The elbow of a collaborative robot arm is a painted cast housing, open at the back so that its drive board can be reached. This cap closes it against dust and continues the housing's rounded skin, which people may touch. Zero is where the joint's axis meets the forearm's axis; y runs along the joint toward the upper arm, z away from the wrist. In side view the housing's edge runs from (y -150, z -86) to (-37, -80) and on to (38, 65). The housing is 58 mm in radius round the joint. Board and leads reach back to y -44. Two lugs with M3 threads 10 mm deep face backward at y -14, at x ±31 and z -44. Build rate: 150 a year.

A domed skin that must meet a slanting edge evenly is hard to fold or machine, so the cap is moulded in PC-ABS, which is tough and takes the housing's paint. At 150 a year the tool has to stay simple: the side faces have 1° of draft along the joint's axis, and the screw wells open the same way.

The wall is 2.5 mm. The back bulges to about y -57, which leaves some 11 mm behind the leads. The cap's edge stands 1 mm off the housing, and a 1.5 mm foam strip squeezed into that gap keeps dust out.

Two bosses reach down to the lugs, so the screws press on solid plastic and don't bend the shell. Each has a 3 mm floor under the screw head and a 6.2 mm well for the 5.5 mm head. An M3 x 12 screw then engages 9 mm of thread.

The part in build123d (millimetres):

```python
"""Elbow cap."""

from math import cos, hypot, pi, radians, sin, tan
from types import SimpleNamespace as Sizes
from build123d import *

CLEAR = {3: 3.4, 4: 4.5, 5: 5.5, 6: 6.6, 8: 9.0, 10: 11.0}
SEAM = 1
BEARING_W = 7
V_RING_W = 4.5
WASHER_T = 1.2
REAR_T = 10
LIP_T = 1.5
BOARD_T = 1.6
COUNTER_T = 2
DISC_T = 2.8
DISC_PLAY = 0.1
ENCODER_H = 15
RING_T = 2.5
RING_GAP = 0.8
TIP_BEARING_W = 4
LEAD_TURN = 172
POWER_WIRES = (3.2, 2.4, 2.1)
ARM_POWER = Sizes(poles=2, pitch=7.2, hole=2.8, width=15.5, height=8.3, mouth=16, depth=7.5, grip=12, plus=-1, amps=(35, 60), grams=4)
WRIST_POWER = Sizes(poles=2, pitch=5, hole=1.9, width=10, height=5.2, mouth=13, depth=5, grip=8, plus=1, amps=(20, 30), grams=1)
ARM_SET = dict(shaft_d=25, bore_d=19, bearing="6805", bearing_d=37, seal_d=32, tube_d=18, tip_bearing="6703", tip_d=17, tip_bearing_d=23, ear_t=4,
               board="large", board_d=80, post_r=30, power=ARM_POWER, power_at=(9, 14), motor_at=(-31, -13), lead_d=4.6, phase_d=2.1, lane_r=3.6)
WRIST_SET = dict(shaft_d=20, bore_d=15, bearing="6804", bearing_d=32, seal_d=26, tube_d=14, tip_bearing="6701", tip_d=12, tip_bearing_d=18, ear_t=4,
                 board="small", board_d=62, post_r=21, power=WRIST_POWER, power_at=(7.3, 9.5), motor_at=(-22.7, -11), lead_d=3, phase_d=1.4, lane_r=2.4)


def core(upright=False, **sizes):
    """The sizes of one joint core, with the stations along its axis. upright: its power plugs enter along the axis, not from the side."""
    c = Sizes(upright=upright, **sizes)
    c.flange_z = -c.mount_m - 1
    c.seat_z = c.flange_z - c.flange_t
    c.gear_z = -c.gear_l
    c.front_z = c.gear_z - 2.5 - WASHER_T - BEARING_W
    c.stack_z = c.front_z - 1 - c.winding
    c.carrier_z = c.stack_z - c.stack - c.winding - 1.5
    c.bearing_z = c.carrier_z - LIP_T - BEARING_W
    c.rear_z = c.carrier_z - REAR_T
    c.disc_z = c.rear_z - COUNTER_T - DISC_PLAY - DISC_T
    c.brake_z = c.rear_z - c.brake_l
    c.tail_z = c.brake_z - 1 - RING_T
    c.head_z = c.tail_z - 1 - TIP_BEARING_W
    c.tip_z = c.head_z - RING_GAP - RING_T
    c.board_z = c.brake_z - ENCODER_H
    c.back_z = c.board_z - BOARD_T
    c.tail_d, c.nose_d, c.hub_d, c.hex_key = c.shaft_d - 2, c.shaft_d - 1, c.shaft_d + 3, c.shaft_d + 2
    c.ring_d, c.head_d, c.way_d = c.shaft_d + 9, c.shaft_d + 14, c.tip_d - 2
    c.cup_z = c.seat_z - 4
    c.nose_z = c.cup_z - V_RING_W
    c.lead_hole = c.lead_d + 2
    c.lead_r = (c.stator_d - c.lead_hole) / 2 - 2.5
    c.lead_at = (c.lead_r * cos(radians(LEAD_TURN)), c.lead_r * sin(radians(LEAD_TURN)))
    c.disc_d = 2 * c.lead_r - c.lead_hole - 2
    return c


MEDIUM = core(name="Medium", gear=25, ratio=160, tilt=258, flange_d=107, flange_t=10, body_d=82, output_d=64, cup_d=62, gear_l=38, step=10,
              mount_pcd=96, mount_m=5, mount_l=20, out_pcd=50, out_m=6, out_l=20, web=11, dowel=4, tie_pcd=76, tie_m=3, tie_l=60,
              stator_d=70, gap_d=42, stack=18, winding=4.25, watts=520, brake_d=68, brake_l=14, hold=1.4, grams=(800, 420, 120, 270, 80, 300, 25), wire_d=POWER_WIRES[0], **ARM_SET)
ROLL = core(name="Roll", gear=20, ratio=120, tilt=187, flange_d=90, flange_t=10, body_d=74, output_d=62, cup_d=52, gear_l=33, step=9,
            mount_pcd=84, mount_m=3, mount_l=16, out_pcd=44, out_m=5, out_l=20, web=12, dowel=3, tie_pcd=67, tie_m=3, tie_l=55,
            stator_d=60, gap_d=38, stack=14, winding=4, watts=260, brake_d=60, brake_l=15, hold=0.8, grams=(470, 340, 70, 160, 50, 230, 20), wire_d=POWER_WIRES[1], upright=True, **WRIST_SET)
SMALL = core(name="Small", gear=17, ratio=120, tilt=124, flange_d=80, flange_t=9, body_d=62, output_d=50, cup_d=43, gear_l=30, step=9,
             mount_pcd=74, mount_m=3, mount_l=16, out_pcd=38, out_m=4, out_l=16, web=8, dowel=3, tie_pcd=56, tie_m=3, tie_l=55,
             stator_d=50, gap_d=32, stack=14, winding=3.75, watts=200, brake_d=49, brake_l=14, hold=0.6, grams=(370, 190, 40, 110, 30, 135, 10), wire_d=POWER_WIRES[2], **WRIST_SET)
FOREARM_L = 548
WRIST_OFFSET = 145
ELBOW_H = 100
CAP_WALL = 2.5
CAP_GAP = 1.0
FULLNESS = 5.5
TAPER = tan(radians(1))
CAP_M = 3
CAP_FLOOR = 3
WELL_D = 6.2
BOSS_D = 9.2
ELBOW = Sizes(radius=58, face=89, tube=[(-ELBOW_H, 50), (-82, 52.5), (-66, 54.5)], crown=6, seam=[(-86, -150), (-80, -37), (65, 38)], screw=(31, -14, -44),
              barrel_end=("seat", MEDIUM), tube_end=("flange", ROLL))
FOREARM = Sizes(radius=45, face=78, tube=[(ELBOW_H + SEAM - FOREARM_L, 50), (-370, 48.5), (-260, 46.5), (-140, 45.5), (-53, 45)], crown=12, seam=[(-78, -150), (-72, -26), (53, -14)], screw=(24, -13, -42),
                barrel_end=("seat", SMALL), tube_end=("seat", ROLL), bars=(-100,))
WRIST = Sizes(radius=45, face=77, tube=[(FOREARM.face + SEAM - WRIST_OFFSET, 45), (-40, 42), (0, 41)], crown=106, seam=[(-66, -150), (-60, -62), (-28, -62), (28, 26), (60, 26)], screw=(20, -44, -24),
              barrel_end=("seat", SMALL), tube_end=("flange", SMALL))


def outline(points, plane=Plane.XY, rounds=()):
    """A polygon on a plane. rounds: (radius, indices of the corners that take it)."""
    with BuildSketch(plane) as sketch:
        with BuildLine():
            Polyline(*points, close=True)
        make_face()
        for radius, which in rounds:
            fillet([v for v in sketch.vertices() if any(hypot(v.X - points[k][0], v.Y - points[k][1]) < 1e-6 for k in which)], radius)
    return sketch.sketch


def turned(profile, plane=Plane.XY, mode=Mode.ADD, rounds=()):
    """Revolves a profile of (radius, z) about the plane's normal."""
    section = outline(profile, Plane(plane.origin, plane.x_dir, -plane.y_dir), rounds)
    revolve(section, Axis(plane.origin, plane.z_dir), mode=mode)


def seam_line(link, gap):
    """The cap's edge in (y, z), gap from the casting's."""
    points = [Vector(y, z) for z, y in link.seam]
    normals = [Vector(a.Y - b.Y, b.X - a.X).normalized() for a, b in zip(points, points[1:])]
    mitres = [(a + b) / (1 + a.dot(b)) for a, b in zip([normals[0], *normals], [*normals, normals[-1]])]
    return [tuple(p + mitre * gap)[:2] for p, mitre in zip(points, mitres)]


def cap_space(link, gap=0.0):
    """All that lies on the cap's side of the seam."""
    points = seam_line(link, gap)
    with BuildPart() as space:
        extrude(outline(points + [(points[0][0], points[-1][1])], Plane.YZ), 100, both=True)
    return space.part


def lug_plane(link):
    return Plane((0, link.screw[1], 0), (1, 0, 0), (0, -1, 0))


def cap_screws(link):
    return [(side * link.screw[0], link.screw[2]) for side in (-1, 1)]


def oval(inner, outer, half):
    """An ellipse from the throat's side of a link to its back, half wide to each side."""
    across = (inner - outer).normalized()
    plane = Plane((inner + outer) / 2, across, Vector(1, 0, 0).cross(across))
    return Face(Wire([Edge.make_ellipse((inner - outer).length / 2, half, plane, a, a + 120) for a in (0, 120, 240)]))


def tube_radius(link, z):
    (z0, r0), (z1, r1) = next(pair for pair in zip(link.tube, link.tube[1:]) if z <= pair[1][0] + 1e-6)
    return r0 + (r1 - r0) * (z - z0) / (z1 - z0)


def link_sections(link, inset):
    """Sections up the tube, which crowd toward the throat and fan round it to the barrel's face; the crown swells them over the back of the core."""
    z0, r0 = link.tube[-1]
    length, throat = z0 - link.tube[0][0], -z0 - link.radius
    steps, ease, sections = max(6, round(length / 16)), min(length, 60), []
    for k in range(steps, 0, -1):
        back = length * k / steps
        front = back * (1 - 0.9 * max(1 - back / ease, 0) ** 2)
        r_front, r_back = tube_radius(link, z0 - front) - inset, tube_radius(link, z0 - back) - inset
        sections.append(oval(Vector(0, r_front, z0 - front), Vector(0, -r_back, z0 - back), (r_front + r_back) / 2))
    for angle in range(0, 91, 5):
        s, c = sin(radians(angle)), cos(radians(angle))
        near = 1 / hypot(s / (throat + inset), c / (link.face - r0 + inset))
        far = ((s / (2 * link.radius + throat - inset)) ** FULLNESS + (c / (link.face + r0 - inset)) ** FULLNESS) ** (-1 / FULLNESS)
        far += link.crown * sin(pi * min(angle / 60, 1)) ** 2
        barrel = sin(pi / 2 * min(angle / 42, 1)) ** 2
        half = r0 + (link.radius - r0 - TAPER * c * (near + far) / 2) * barrel - inset
        far *= 1 - TAPER * c * barrel
        sections.append(oval(Vector(0, link.face - c * near, z0 + s * near), Vector(0, link.face - c * far, z0 + s * far), half))
    return sections


def link_body(link, inset=0.0):
    """The skin of a link, or the room that lies inset under it."""
    with BuildPart() as body:
        if link is WRIST:
            r, top = link.radius - inset, inset - link.crown
            turned([(0, top), (r - 9, top), (r - TAPER * (link.face + 45), -45), (r, link.face), (0, link.face)], Plane((0, 0, 0), (0, 0, 1), (0, 1, 0)), rounds=[(22 - inset, [1]), (150, [2])])
            turned([(0, link.tube[0][0]), *[(r - inset, z) for z, r in link.tube], (0, 0)], Plane.XY.rotated((0, 0, 90)))
        else:
            loft(link_sections(link, inset))
    return body.part


def cover_wall(space, room, plane, screws, boss):
    """What lies outside a moulded cover's hollow: its space less its room, and a drafted boss on the plane at each screw."""
    with BuildPart() as wall:
        add(space)
        add(room, mode=Mode.SUBTRACT)
        for at in screws:
            turned([(0, 0), (boss / 2, 0), (boss / 2 + 80 * TAPER, 80), (0, 80)], plane.shift_origin(plane.from_local_coords(at)))
    return wall.part


def screw_wells(plane, screws, well, thread):
    with BuildPart() as wells:
        for at in screws:
            turned([(0, 0), (CLEAR[thread] / 2, 0), (CLEAR[thread] / 2, CAP_FLOOR), (well / 2, CAP_FLOOR), (well / 2 + 80 * TAPER, CAP_FLOOR + 80), (0, CAP_FLOOR + 80)], plane.shift_origin(plane.from_local_coords(at)))
    return wells.part


def moulded_cover(skin, wall, wells):
    with BuildPart() as cover:
        add(skin)
        add(wall, mode=Mode.INTERSECT)
        add(wells, mode=Mode.SUBTRACT)
    return cover.part


link = ELBOW

lugs, screws = lug_plane(link), cap_screws(link)

result = moulded_cover(link_body(link), cover_wall(cap_space(link, CAP_GAP), link_body(link, CAP_WALL), lugs, screws, BOSS_D), screw_wells(lugs, screws, WELL_D, CAP_M))
```
